- Closes the front of a delivery robot's base below its laser scanner; 60 a year, wiped with disinfectant.
- Datum: floor level, middle of the joint with the side skirts; distances run forward.
- Stands on a floor plate 40 mm up. Outline: 508 mm wide, 210 mm deep, bow radius 500, corners 150.
- Scanner: 60 mm square, centred 143 mm forward, already mounted when the cover slides on from the front. Nothing may rise above 145 mm.
- Rangers at 119 mm height look 11° upward. Each side has twin 14 mm sonars, 22 mm apart, facing 3° and 58° outward; 46 × 20 mm infrared units at 12° and 25°; a single sonar at 80°.
- Key switch on the left flank, 22 mm forward and 119 mm up: 19 mm, flats 16.5.
- A hatch plate covers a service opening about 160 × 26 mm at 76 mm height. Its screws sit 10.5° each side, at 64 and 88 mm. Blocks bonded behind the wall take them. Two more blocks, bonded inside the lower rim 16° each side, take the screws that hold the cover to the floor plate.
- A rubber bumper takes the knocks.

A bowed skin half a metre wide, 60 times a year, suits vacuum forming: one simple tool, and no seams to clean. I use ABS, 3 mm thick once formed. Drawn over a tool about 100 mm high, the sheet stretches to roughly twice its area, so it starts at about 6 mm.

The wall leans 1.5° to leave the tool. From 100 mm up it leans about 11°, so every ranger sits flat in a sloping band and already looks upward at the right angle. Both slopes lean inward toward the top, so nothing is undercut. The roof lies at 142 mm, below the scanner's view, with a 7 mm round edge.

The scanner is in place first, so a plain hole in the roof wouldn't pass over it. I rout a 62 mm wide notch instead, open at the back, and the cover slides past.

The ranger windows, sonar holes and service opening are cut after forming, to about 0.2 mm over the units' size where these must fit. The key switch gets a hole with two flats, so that it can't turn with its key.

The model, in build123d:

```python
"""Lower nose cover, where it stands in the robot: z = 0 is the floor, forward is -x, and the joint with the side skirts lies at x = -195."""

import math
from collections import namedtuple
from functools import cache
from build123d import *

SIDES = (-1, 1)  # the robot's left and right
End = namedtuple("End", "way apex bow corner seam")
BASE_HALF = 254
NOSE = End(way=-1, apex=-405, bow=500, corner=150, seam=-195)
TAIL = End(way=1, apex=685, bow=700, corner=100, seam=510)
PLATE_T = 5
FLOOR_TOP, DECK_TOP = 40, 256
DECK_UNDER = DECK_TOP - PLATE_T
COVER_T = 3
COVER_GAP = 0.3
COVER_DRAFT = 1.5  # upright walls lean so much to leave the forming tool
SLOT_LOW = 142
SLOT_EDGES = (7, 9)
FACET_LOW, FACET_IN = 100, 10  # sloping band that carries the rangers
RANGER_Z = 119
INFRARED_ANGLES, SONAR_PAIR_ANGLES, SONAR_ANGLE = (12, 25), (3, 58), 80  # from straight ahead
INFRARED_W, INFRARED_H, SONAR_D, SONAR_PITCH = 46, 20, 14, 22
HATCH_ANGLE = 11.5
HATCH_LOW = 56
HATCH_HIGH = 96
KEY_SWITCH_X, KEY_SWITCH_D, KEY_SWITCH_FLATS = -217, 19, 16.5
AXLE_X = 215
LIDAR_X = (-338, 622)
LIDAR_W = 60
SMALL_PILOT = 2.3
X, Y, Z = Vector(1, 0, 0), Vector(0, 1, 0), Vector(0, 0, 1)
DOWN = (Align.CENTER, Align.CENTER, Align.MAX)
CUT = Mode.SUBTRACT


def sin(degrees):
    return math.sin(math.radians(degrees))


def cos(degrees):
    return math.cos(math.radians(degrees))


def tan(degrees):
    return math.tan(math.radians(degrees))


def spot(x, y, z, out=Z, along=None):
    """A place whose z axis points out of the face that it lies on."""
    out = Vector(out)
    return Location(Plane((x, y, z), x_dir=along or (Y if abs(out.X) > 0.99 else X), z_dir=out))


def on(frames, places):
    """Every place of a piece, on every copy of that piece."""
    return [frame * place for frame in frames for place in places]


def block(x0, x1, y0, y1, z0, z1, mode=Mode.ADD):
    with Locations(((x0 + x1) / 2, (y0 + y1) / 2, (z0 + z1) / 2)):
        Box(abs(x1 - x0), abs(y1 - y0), abs(z1 - z0), mode=mode)


def holes(places, d, depth, above=0):
    with Locations(*[place * Pos(0, 0, above) for place in places]):
        Cylinder(d / 2, depth + above, align=DOWN, mode=CUT)


def double_d(d, flats):
    """The cut-out for a barrel with two flats, which look along x."""
    with BuildSketch() as hole:
        Circle(d / 2 + 0.1)
        Rectangle(flats + 0.2, 2 * d, mode=Mode.INTERSECT)
        fillet(hole.vertices(), 2.2)
    return hole.sketch


def bowed_plan(way, apex, bow, corner, half, back, draft=0):
    """A plan that runs from x = back to a bowed end with two round corners."""
    far = apex + way * 10
    narrow = half - abs(far) * tan(draft)
    with BuildSketch() as plan:
        Polygon(*[(back, -half - back * tan(draft)), (far, -narrow), (far, narrow), (back, half + back * tan(draft))][::way], align=None)
        with Locations((apex - way * bow, 0)):
            Circle(bow, mode=Mode.INTERSECT)
        fillet([v for v in plan.vertices() if abs(v.Y) > half / 2 and abs(v.X - apex) < bow / 4], corner)
    return plan.sketch


def end_plan(end, inset, back):
    return bowed_plan(end.way, end.apex - end.way * inset, end.bow - inset, end.corner - inset, BASE_HALF - inset, back)


def on_cover(end, angle, z, inset=0, lean=0):
    """The place on nose or tail whose face looks angle to the side of straight out, and lean upward."""
    blend = math.degrees(math.asin((BASE_HALF - end.corner) / (end.bow - end.corner)))
    turn = max(-blend, min(blend, angle))
    centre = Vector(end.apex - end.way * end.bow, 0, z) + Vector(end.way * cos(turn), sin(turn)) * (end.bow - end.corner)
    out = Vector(end.way * cos(angle), sin(angle))
    return spot(*(centre + out * (end.corner - inset)), out * cos(lean) + Z * sin(lean), Z.cross(out))


COVER_LOW, COVER_HIGH = FLOOR_TOP + COVER_GAP, DECK_UNDER - COVER_GAP
FACET_START = (FACET_LOW - COVER_LOW) * tan(COVER_DRAFT)
FACET_SLOPE = math.degrees(math.atan((FACET_IN - FACET_START) / (SLOT_LOW - FACET_LOW)))


def on_wall(end, angle, z):
    """On a cover's drafted wall, which leans toward the slot from below and from above."""
    if z < SLOT_LOW:
        return on_cover(end, angle, z, (z - COVER_LOW) * tan(COVER_DRAFT), COVER_DRAFT)
    return on_cover(end, angle, z, (COVER_HIGH - z) * tan(COVER_DRAFT), -COVER_DRAFT)


def on_facet(end, angle, x=None):
    place = on_cover(end, angle, RANGER_Z, FACET_START + (RANGER_Z - FACET_LOW) * tan(FACET_SLOPE), FACET_SLOPE)
    return place if x is None else Pos(x - place.position.X, 0, 0) * place


INFRARED_AT = [on_facet(NOSE, s * a) for s in SIDES for a in INFRARED_ANGLES]
NOSE_PAIR_AT = [on_facet(NOSE, s * a) for s in SIDES for a in SONAR_PAIR_ANGLES]
SONAR_AT = [on_facet(NOSE, s * SONAR_ANGLE) for s in SIDES]
SONAR_CANS = [Pos(s * SONAR_PITCH / 2, 0, 0) for s in SIDES]
SONAR_HOLE = SONAR_D + 0.25
KEY_SWITCH_AT = on_facet(NOSE, -90, KEY_SWITCH_X)
HATCH_Z = (HATCH_LOW + HATCH_HIGH) / 2
HATCH_SCREWS = [on_wall(NOSE, s * (HATCH_ANGLE - 1), z) for s in SIDES for z in (HATCH_LOW + 8, HATCH_HIGH - 8)]


def lower_form(end, inset=0, under=0):
    """The storey under the scanner's slot, as a solid that runs past the seam; inset gives the room in it."""
    back = end.seam - end.way * (40 - inset)
    with BuildPart() as form:
        extrude(Pos(0, 0, COVER_LOW - under) * end_plan(end, inset - under * tan(COVER_DRAFT), back), amount=FACET_LOW - COVER_LOW + under, dir=Z,
                taper=COVER_DRAFT)
        extrude(form.faces().sort_by(Axis.Z)[-1], amount=SLOT_LOW - inset - FACET_LOW, taper=FACET_SLOPE)
        fillet(form.faces().sort_by(Axis.Z)[-1].edges(), SLOT_EDGES[0] - inset)
    return form.part


def cover(form, end):
    with BuildPart() as shell:
        add(form(end))
        add(form(end, COVER_T, 1), mode=CUT)
        block(end.seam, AXLE_X, -BASE_HALF - 5, BASE_HALF + 5, 0, DECK_TOP, CUT)
    return shell.part


def scanner_notch(end):
    """Lets the lower cover slide past its laser scanner."""
    near, far = end.seam - end.way * 10, LIDAR_X[end is TAIL] + end.way * (LIDAR_W / 2 + 1)
    with BuildSketch(Plane.XY.offset(SLOT_LOW)) as notch:
        with Locations(((near + far) / 2, 0)):
            RectangleRounded(abs(far - near), LIDAR_W + 2, 8)
    return notch.sketch


def window(place, width, high, corner):
    with BuildSketch(Plane(place)) as opening:
        if corner == high / 2:
            SlotOverall(width, high)
        else:
            RectangleRounded(width, high, corner)
    return opening.sketch


def infrared_window(place):
    return window(place, INFRARED_W + 0.2, INFRARED_H + 0.2, (INFRARED_H + 0.2) / 2)


def key_switch_window():
    return KEY_SWITCH_AT * double_d(KEY_SWITCH_D, KEY_SWITCH_FLATS)


def service_window():
    return window(on_cover(NOSE, 0, HATCH_Z), 160, 26, 8)  # behind the hatch


@cache
def make_lower_nose_cover():
    with BuildPart() as nose:
        add(cover(lower_form, NOSE))
        extrude(scanner_notch(NOSE), amount=-COVER_T, mode=CUT)
        for opening in [service_window(), *map(infrared_window, INFRARED_AT)]:
            extrude(opening, amount=12, both=True, mode=CUT)
        holes(HATCH_SCREWS, SMALL_PILOT, COVER_T + 1, 1)
        holes(on(NOSE_PAIR_AT, SONAR_CANS) + SONAR_AT, SONAR_HOLE, COVER_T + 2, 1)
        extrude(key_switch_window(), amount=COVER_T + 1, both=True, mode=CUT)
    return nose.part


result = make_lower_nose_cover()
```
